- Part of a linkage that keeps a robot's wrist level. It joins two pivots 1,025 mm apart.
- Each end turns on a fixed 25 mm stub, on two taper roller bearings 32005 (47 mm outside, 15 mm wide), with a 7 mm seal toward the wall that bears the stub and a pressed cap on the other side.
- The bearings' outer faces lie 34 mm apart on the stub, their middle 28 mm from that wall. The two walls lie on opposite sides of the rod.
- Load: 10 kN, pull or push.
- At one end of travel the rod passes a round boss, 110 mm across, whose axis lies 93 mm from the line between the pivots.
- Dust and splashes; 600 a year.

The rod carries pull and push between two bearing housings. Cast in sand from ductile iron, shank and eyes are one piece without welds.

The boss limits the shank: 93 − 55 leaves 38 mm from the centre line. I make the shank 32 mm high there, so 16 mm to each side, which keeps about 22 mm clear. It is 36 mm wide and solid; draft and rounded corners leave 1,050 mm² of section. At 10 kN the stress is 10,000 / 1,050 = 9.5 MPa, and it would buckle only at about 125 kN, so no ribs or cores are needed.

The eyes are 86 mm across and 50 mm wide, 3 mm clear of the walls. A 4 mm shoulder in the middle parts the two bearings and gives the 34 mm over their faces. Each 23 mm deep seat then has 8 mm left for the seal or the cap. The seats are bored from both sides.

The model, in CadQuery:

```python
"""Upper levelling rod. x runs from one pivot to the other, z along the pivots; z = 0 is the middle of both eyes, 28 mm from either wall."""

import math
import cadquery as cq

DRAFT = 1.5
LEAD_IN = 0.8
SNUG = 0.03  # interference on the diameter, for dowels and for the tight ring of each bearing
UPPER_ARM = 1025
EYE_BEARING_OUTSIDE = 47
EYE = 43
EYE_FACE = 25
EYE_SHOULDER = 2
UPPER_ROD_ROWS = [(0, -38, 38, -20, 20, 9), (70, -23, 23, -19, 19, 10), (170, -16, 16, -18, 18, 10), (UPPER_ARM / 2, -16, 16, -18, 18, 10)]
UPPER_ROD_ROWS += [(UPPER_ARM - row[0], *row[1:]) for row in UPPER_ROD_ROWS[2::-1]]


def evened(rows, count):
    """Rows at even steps, on curves that pass through the given ones without overshoot."""
    rates = [[(v - u) / (b[0] - a[0]) for u, v in zip(a, b)] for a, b in zip(rows, rows[1:])]
    slopes = [rates[0], *([2 * p * q / (p + q) if p * q > 0 else 0 for p, q in zip(a, b)] for a, b in zip(rates, rates[1:])), rates[-1]]
    for i in range(count):
        x = rows[0][0] + (rows[-1][0] - rows[0][0]) * i / (count - 1)
        k = max(k for k in range(len(rates)) if rows[k][0] <= x + 1e-9)
        h = rows[k + 1][0] - rows[k][0]
        t = (x - rows[k][0]) / h
        yield [(1 + 2 * t) * (1 - t) ** 2 * a + t * (1 - t) ** 2 * h * p + t * t * (3 - 2 * t) * b + t * t * (t - 1) * h * q
               for a, b, p, q in zip(rows[k], rows[k + 1], slopes[k], slopes[k + 1])]


def lean(height):
    return abs(height) * math.tan(math.radians(DRAFT))


def corner_arc(before, p, after):
    """Start, middle and end of the arc that rounds the corner p."""
    at = cq.Vector(*p[:2])
    if len(p) < 3:
        return [at]
    a, b = ((cq.Vector(*q[:2]) - at).normalized() for q in (before, after))
    half = a.getAngle(b) / 2
    return [at + a * (p[2] / math.tan(half)), at + (a + b).normalized() * (p[2] / math.sin(half) - p[2]), at + b * (p[2] / math.tan(half))]


def limb(rows, count=15):
    """A smooth body along x through rounded sections that lean in from the parting."""
    sections = []
    for x, y0, y1, z0, z1, r in evened(rows, count):
        a, b = lean(z0), lean(z1)
        points = [(y0, 0), (y0 + a, z0, r), (y1 - a, z0, r), (y1, 0), (y1 - b, z1, r), (y0 + b, z1, r)]
        section = cq.Workplane("YZ", origin=(x, 0, 0)).moveTo(y0, 0)
        for three in zip(points, points[1:], [*points[2:], points[0]]):
            start, *arc = corner_arc(*three)
            section = section.lineTo(start.x, start.y)
            if arc:
                section = section.threePointArc(*arc)
        sections.append(section.close().val())
    return cq.Workplane(obj=cq.Solid.makeLoft(sections))


def boss(at, r, z0, z1, seam=0):
    """A cast barrel along z, widest at the parting."""
    return (
        cq.Workplane("XZ")
        .polyline([(0, z0), (r - lean(z0), z0), (r, 0), (r - lean(z1), z1), (0, z1)])
        .close()
        .revolve(360, (0, 0), (0, 1))
        .rotate((0, 0, 0), (0, 0, 1), seam)
        .translate((*at, 0))
    )


eyes = [(0, 0), (UPPER_ARM, 0)]

# The limb runs into both eyes, with a fillet where they meet
blank = (
    limb(UPPER_ROD_ROWS, 27)
    .union(boss(eyes[0], EYE, -EYE_FACE, EYE_FACE, 180))
    .union(boss(eyes[1], EYE, -EYE_FACE, EYE_FACE))
    .edges()
    .filter(lambda e: EYE / 2 < min(e.Center().x, UPPER_ARM - e.Center().x) < EYE)
    .fillet(4)
)

# Two bearing seats back to back in each eye, with a bored shoulder between them
seat = EYE_BEARING_OUTSIDE - SNUG
seat_depth = EYE_FACE - EYE_SHOULDER
result = (
    blank
    .copyWorkplane(cq.Workplane("XY", origin=(0, 0, EYE_FACE)))
    .pushPoints(eyes)
    .cboreHole(EYE_BEARING_OUTSIDE - 7, seat, seat_depth)
    .copyWorkplane(cq.Workplane("XY", origin=(0, 0, -EYE_FACE)))
    .pushPoints(eyes)
    .circle(seat / 2)
    .cutBlind(seat_depth)
    .faces("<Z or >Z")
    .edges("%CIRCLE")
    .filter(lambda e: e.radius() < EYE_BEARING_OUTSIDE / 2)
    .chamfer(LEAD_IN)
)
```
